A rover carries four flat batteries of 3.25 kg, each held down on the hull's floor by one strap, so four straps are needed a year. The battery is 181 mm wide, 167 mm long and 77 mm high, each to 2 mm either way; from its middle, the floor has holes for M4 screws at 100 mm toward one end and 111.5 mm toward the other, and an equipment tray hangs 86 mm above the floor, with screw heads 1.65 mm high on its underside. Foam 5 mm thick, to be squeezed to 3.5 mm, goes between strap and battery on top and at both ends, jolts reach 3 g, and since no hand gets in beside the battery, everything is undone from below and the strap slides out with it.

At 3 g the battery lifts with 96 N. A hat-shaped strip over its length holds it with two screws, and laser cutting with four folds needs no special tool.

The inside is 174 mm long and 80.5 mm high, which is the battery plus 3.5 mm of foam on each face. A battery 2 mm lower leaves 5.5 mm above it, so this foam alone would miss it by 0.5 mm and the strap wouldn't hold it down. Each battery's height is therefore measured, and one under 76 mm gets another 2 mm of the same foam stuck on its top, under the strap, before it goes in: together the 7 mm are squeezed to between 4.5 and 5.5 mm. From 76 mm up, the strap's own foam is squeezed by at least 0.5 mm. In 2 mm sheet the top comes to 82.5 mm, so 3.5 mm stay free under the tray and 1.85 mm under its screw heads. Unscrewed, the strap rises by 1.5 mm on its foam and still clears the heads by 0.35 mm; over a battery 2 mm higher, or one just under 76 mm with its added foam, it rubs along them, and the foam gives way. As a beam over 176 mm, the top sees at most 96 × 176/8 = 2.1 Nm. A strip 30 mm wide has 20 mm³, so that is 106 MPa; 5052-H32 yields near 190.

The feet differ in length because the floor's holes do. Each has a 5.4 mm hole for a pressed-in M4 nut, so the screws come up from under the floor and nothing has to be held inside. The holes are drilled after folding, which keeps fold errors out of their spacing.

The model, in build123d:

```python
"""Battery strap. Screwed from under the floor. The poles face the ends of the hull: once its two leads are off, a battery slides out with its strap
through the front hatch, or through the battery hatch and then sideways, past the drill and over the rear wheel."""

import math
from collections import namedtuple
from build123d import *

SHEET_T = 2
SHEET_BEND = 2
BATTERY = (181, 167, 77)
STRAP_W = 30
STRAP_SCREW_Y = (-100, 111.5)
STRAP_EDGE = 8.5
FOAM_FITTED = 3.5  # on a nominal battery; one under 76 mm high gets 2 mm more foam on its top
STRAP_IN = BATTERY[1] / 2 + FOAM_FITTED
COARSE, RUN_OUT = {2: 0.4, 3: 0.5, 4: 0.7, 5: 0.8, 6: 1, 8: 1.25, 16: 2}, 4
CLINCH = {3: (4.2, 6.3, 1.5), 4: (5.4, 7.9, 2.2), 5: (6.4, 8.7, 3.2)}
SIDES = (-1, 1)
CUT = Mode.SUBTRACT
Drilling = namedtuple("Drilling", "at along d depth tap pitch sink ream blind", defaults=(False, None, 0, False, False))


def sin(angle):
    return math.sin(math.radians(angle))


def cos(angle):
    return math.cos(math.radians(angle))


def peg(d, start, along, length, mode=Mode.ADD):
    """A round boss or hole from a point along a direction."""
    add(Solid.make_cylinder(d / 2, length, Plane(start, z_dir=along)), mode=mode)


def drill(holes):
    """Cuts a list of drillings. Threads are drawn at their major diameter; a blind one runs out in its core hole."""
    tools = [Solid.make_cylinder(h.d / 2, h.depth, Plane(h.at, z_dir=h.along)) for h in holes]
    add(tools, mode=CUT)
    for h in holes:
        if h.sink:
            add(Solid.make_cone(h.sink / 2, h.d / 2, (h.sink - h.d) / 2, Plane(h.at, z_dir=h.along)), mode=CUT)
        if h.blind:
            r, depth = (h.d - COARSE[h.d]) / 2, h.depth + RUN_OUT
            peg(2 * r, h.at, h.along, depth, CUT)
            add(Solid.make_cone(r, 0, r * cos(59) / sin(59), Plane(Vector(h.at) + Vector(h.along) * depth, z_dir=h.along)), mode=CUT)


def clinched(d, places, top):
    """Holes for self-clinching nuts through a sheet that lies on z = 0."""
    return [Drilling((x, y, top), (0, 0, -1), CLINCH[d][0], top, ream=True) for x, y in places]


def folded(points, thickness, inner):
    """The section of a folded strip, from the corners of its middle line."""
    with BuildSketch() as sketch:
        with BuildLine():
            FilletPolyline(*points, radius=inner + thickness / 2)
            offset(amount=thickness / 2, side=Side.BOTH)
        make_face()
        for end, near in ((points[0], points[1]), (points[-1], points[-2])):
            way = (Vector(end) - Vector(near)).normalized()
            with Locations(Vector(end) + way * thickness):
                Rectangle(2 * thickness, 2 * thickness, mode=CUT)
    return sketch.sketch


STRAP_NUTS, STRAP_TOP = [(0, y) for y in STRAP_SCREW_Y], BATTERY[2] + FOAM_FITTED
STRAP_HOLES, STRAP_ENDS = clinched(4, STRAP_NUTS, SHEET_T), [y + s * STRAP_EDGE for s, y in zip(SIDES, STRAP_SCREW_Y)]

y, low, high = STRAP_IN + SHEET_T / 2, SHEET_T / 2, STRAP_TOP + SHEET_T / 2
with BuildPart() as part:
    extrude(Plane.YZ * folded([(STRAP_ENDS[0], low), (-y, low), (-y, high), (y, high), (y, low), (STRAP_ENDS[1], low)], SHEET_T, SHEET_BEND), STRAP_W / 2, both=True)
    drill(STRAP_HOLES)

result = part.part
```
